On top of a robot's mast, a turning camera head has to be held behind the column rather than over it. The column is a 50 mm square aluminium tube, and the head's pan axis stands 58 mm behind the tube's centre. The head's fixed neck has a 52 mm flange, a 24 mm spigot 4 mm long, and four M5 threads on a 39 mm circle, open downward; two 5 mm cables rise into it along the axis. Covers leave a space 104 mm wide, from 47 mm ahead of the tube's centre to 98 mm behind it. The head weighs 8 kg, and someone may push it with 100 N, 151 mm above the neck's seat. We build 200 robots a year.

This is a bracket loaded in bending. The push gives 15 Nm, and the head's weight, 33 mm behind the tube's face, adds 2.6 Nm. A flat 10 mm plate, 62 mm wide, is enough. Even across the 24 mm bore, where 38 mm of width is left, the stress stays under 30 MPa. That matters because the plate is welded to the tube, and welding softens 6061 nearby.

The bore is reamed to centre the neck, and the cables pass through it. The neck's screws come from below. The nearest heads stand 15 mm behind the tube, so a key reaches them. The plate extends 27 mm behind the pan axis, 1 mm more than the flange needs. Laser cutting gives the outline, and only the bore needs a close fit.

The model, in CadQuery:

```python
"""Mast cap. Y points to the robot's rear, and Z up from the ground: the tube's centre is at Y = 5, the pan axis at Y = 63 and the neck's seat at Z = 690."""

import cadquery as cq

CLEARANCE = {3: 3.4, 4: 4.5, 5: 5.5, 6: 6.6, 8: 9}
EDGE_BREAK = 0.3

PAN_Y = 63
NECK_Z = 690
NECK_PILOT = 24
COLUMN_Y = 5
CAP_T = 10
CAP_Z = NECK_Z - CAP_T
radius = 8

front = COLUMN_Y - 31
rear = PAN_Y + 27

result = (
    cq.Workplane("XY", origin=(0, (front + rear) / 2, CAP_Z))
    .rect(62, rear - front)
    .extrude(CAP_T)
    .edges("|Z")
    .fillet(radius)
    .faces(">Z")
    .workplane(origin=(0, PAN_Y, NECK_Z))
    .cskHole(NECK_PILOT, NECK_PILOT + 2 * EDGE_BREAK, 90)
    .faces(">Z")
    .workplane(origin=(0, PAN_Y, NECK_Z))
    .polarArray(39 / 2, 45, 360, 4)
    .hole(CLEARANCE[5])
)
```
